The short lower link of a surgical arm needs a skin on both sides, two pieces per arm and 100 a year. From the shoulder axis and the link's middle plane: the steel frame's side faces are at ±32 mm, each with three M3 threads at 46 mm radius, at −50°, 0° and 50° from the link's direction. The frame is rounded to 54 mm radius about the axis, is 108 mm high and ends 120 mm along. On one side a shaft flange of 74 mm diameter comes through, on the other the shaft itself, 52 mm in diameter. The fork's walls stand at ±37 mm and are hollowed to 59.5 mm radius round the axis. The next link begins with a ball of 69 mm radius, its centre 195 mm along, which turns on a 60 mm neck. The skin is wiped down and lies under a drape. It must not rub anywhere.

One shape should serve both sides, so the flange's 76 mm hole is made in both pieces and the screw pattern is symmetrical about the link. Turned over, the piece fits the other side, and there is only one to print and stock. Painted PA12 with 3 mm walls needs no tool.

The side lies at 36 mm, 1 mm clear of the fork. The round end has a 58 mm radius, 1.5 mm inside the fork's hollow. Toward the next link the skin ends in a hollow socket of 70.5 mm radius, which keeps an even 1.5 mm from the ball however it turns. A 61 mm hole passes the neck. The socket would run out to a feather edge at top and bottom, so it is cut back there to a blunt 1 mm.

Three low bosses rest on the frame, and countersunk M3 screws keep the side flat where it passes the fork.

CAD program (FreeCAD, mm):

```python
"""Lower casing."""

import math

import FreeCAD as App
import Part
from FreeCAD import Vector

ROLL_CENTRE = 195  # axis 2 to the centre of the ball-shaped seam of axis 3
WALL, GAP = 3, 1
LINK_H, LINK_W, LINK_EDGE = 58, 36, 4  # half height, half width and edge radius of this link
BALL_R, SOCKET_RIM = 69, 31
SOCKET_LAND = 1  # the socket ends blunt in the link's top and underside
CLEAR = {2.5: 2.9, 3: 3.4, 4: 4.5, 5: 5.5, 6: 6.6}  # ISO 273
SUNK = {3: (6.72, 2), 4: (8.96, 2.5)}  # ISO 10642: head, key
LOWER_FRAME_HALF = 32
SHOULDER_FLANGE = 74
ROLL3_NECK = 60


def polar(r, angle, about=(0, 0)):
    return about[0] + r * math.cos(math.radians(angle)), about[1] + r * math.sin(math.radians(angle))


LOWER_SCREWS = [polar(46, a) for a in (-50, 0, 50)]


def countersunk(shape, spots, z, m, depth):
    d, mouth = CLEAR[m], SUNK[m][0]
    sink = (mouth - d) / 2
    for x, y in spots:
        shape = shape.cut(Part.makeCylinder(d / 2, depth, Vector(x, y, z - depth)))
        shape = shape.cut(Part.makeCone(d / 2, mouth / 2, sink, Vector(x, y, z - sink)))
    return shape


def lower_body(wall=0):
    end = ROLL_CENTRE - SOCKET_RIM - wall
    r = LINK_H - wall
    bottom, top = -int(bool(wall)), LINK_W - wall
    a, b = Vector(0, -r, bottom), Vector(end, -r, bottom)
    c, d = Vector(end, r, bottom), Vector(0, r, bottom)
    profile = Part.Wire([
        Part.LineSegment(a, b).toShape(),
        Part.LineSegment(b, c).toShape(),
        Part.LineSegment(c, d).toShape(),
        Part.Arc(d, Vector(-r, 0, bottom), a).toShape(),
    ])
    body = Part.Face(profile).extrude(Vector(0, 0, top - bottom))
    edges = [e for e in body.Edges
             if all(abs(v.Z - top) < 1e-4 for v in e.Vertexes) and e.CenterOfMass.x < end - 1]
    body = body.makeFillet(LINK_EDGE - wall, edges)
    return body.cut(Part.makeSphere(BALL_R + 1.5 * GAP + wall, Vector(ROLL_CENTRE, 0, 0)))


rim = math.sqrt((BALL_R + 1.5 * GAP) ** 2 - (LINK_H - SOCKET_LAND) ** 2)
part = lower_body().cut(lower_body(WALL))
part = part.multiFuse([
    Part.makeCylinder(11 / 2, LINK_W - WALL - LOWER_FRAME_HALF, Vector(x, y, LOWER_FRAME_HALF))
    for x, y in LOWER_SCREWS
]).removeSplitter()
part = part.cut(Part.makeCylinder((SHOULDER_FLANGE + 2) / 2, WALL, Vector(0, 0, LINK_W - WALL)))
part = part.cut(Part.makeCylinder((ROLL3_NECK + 1) / 2, 80, Vector(ROLL_CENTRE, 0, 0), Vector(-1, 0, 0)))
part = part.cut(Part.makeCylinder(rim, 2 * LINK_H, Vector(ROLL_CENTRE, -LINK_H, 0), Vector(0, 1, 0)))
part = countersunk(part, LOWER_SCREWS, LINK_W, 3, 5)

result = part.removeSplitter()
Part.show(result)
```
